Each folding arm of a drone is held open by an over-centre latch, and this link is its tension member. Take the fixed pin's axis as datum. The link turns on that 5 mm pin in a slot 10.4 mm wide, and carries a hand lever on a second 5 mm pin 27 mm further out, also in a 10.4 mm slot. Between the pins the arm's lip stands 4.5 mm above the pins' line, 7 to 13 mm from the datum, and the lever's toe bears behind it. The latch must hold 500 N when shut, and give about 0.3 mm as it passes dead centre. Opened by hand, the link swings up 64° and must stop there; a flat face lies 7 mm below the datum. A wave washer 10 mm across brakes each pivot. It works outdoors. We need 1,800 a year.

A stiff, straight link would need very exact setting and would run into the lip. I make the link its own spring: a half ring that bows over the lip, with a mean radius of 15 mm and a section 6 mm deep by 10 mm wide.

At 500 N it opens by π × 500 × 15³ / (2 × 71,000 × 180) = 0.2 mm. At dead centre it opens 0.3 mm, so the force is about 750 N. The crown then sees 750 × 15 / 60 + 750 / 60 = 200 MPa, and somewhat more on its inner side. That calls for 7075-T6. Left bare, this alloy pits outdoors, so I have the milled link anodised and sealed. A film 0.015 mm thick narrows each hole by about 0.01 mm, so the holes are reamed to 5.01 mm first and end 5 mm across.

The eyes have a 4.5 mm radius round the pins. A rounded heel, centred 5 mm behind the fixed pin, meets the flat face at 64°: 5 × sin 64° + 2.5 = 7 mm. One side of each eye is faced down by 0.4 mm to seat the washer.

The whole profile is milled from flat bar in one set-up. The link is then turned over and faced.

The model, in build123d:

```python
"""Latch link, drawn on its side: the fixed pin's axis is Z, the lever's pin lies on +X, and +Y is up in the latch."""

from build123d import *

PIN_D = 5  # the holes' size once the 7075-T6 link is anodised; they are reamed to 5.01 first
LINK_SPAN, LINK_EYE, LINK_T, LINK_HEEL = 27, 4.5, 10, 5
LINK_BOW = 6  # the link's bow is the latch's spring: 0.2 mm open at 500 N when shut, 0.3 mm and 230 MPa over dead centre
WAVE_SEAT_D, WAVE_SEAT = 10.2, 0.4  # a wave washer brakes each of the link's pivots, so nothing shakes open without the preload


def level(z):
    return Plane.XY.offset(z)


def circles(plane, points, d):
    with BuildSketch(plane) as sketch:
        with Locations(*points):
            Circle(d / 2)
    return sketch.sketch


def corners(sketch, points):
    return [sketch.vertices().sort_by_distance((*p, 0))[0] for p in points]


middle, outside = LINK_SPAN / 2, LINK_SPAN / 2 + LINK_EYE
with BuildPart() as link:
    with BuildSketch() as side:
        with Locations((middle, 0)):
            Circle(outside)
            Circle(outside - LINK_BOW, mode=Mode.SUBTRACT)
        split(bisect_by=Plane.XZ, keep=Keep.BOTTOM)
        with Locations((0, 0), (LINK_SPAN, 0)):
            Circle(LINK_EYE)
        with Locations((-LINK_HEEL, 0)):
            Circle(2.5)  # the heel stops the open link on the flat face below the fixed pin
        Polygon((-1.8, 4.12), (-LINK_HEEL - 1, 2.29), (-LINK_HEEL - 1, -2.29), (-1.8, -4.12), align=None)
        fillet(corners(side, [(-4.2, 3.1)]), 2.1)
        fillet(corners(side, [(2.2, 3.9), (LINK_SPAN - 2.2, 3.9)]), 4.2)
    extrude(amount=LINK_T / 2, both=True)
    with Locations((0, 0), (LINK_SPAN, 0)):
        Hole(PIN_D / 2)
    extrude(circles(level(LINK_T / 2), [(0, 0), (LINK_SPAN, 0)], WAVE_SEAT_D), -WAVE_SEAT, mode=Mode.SUBTRACT)

result = link.part
```
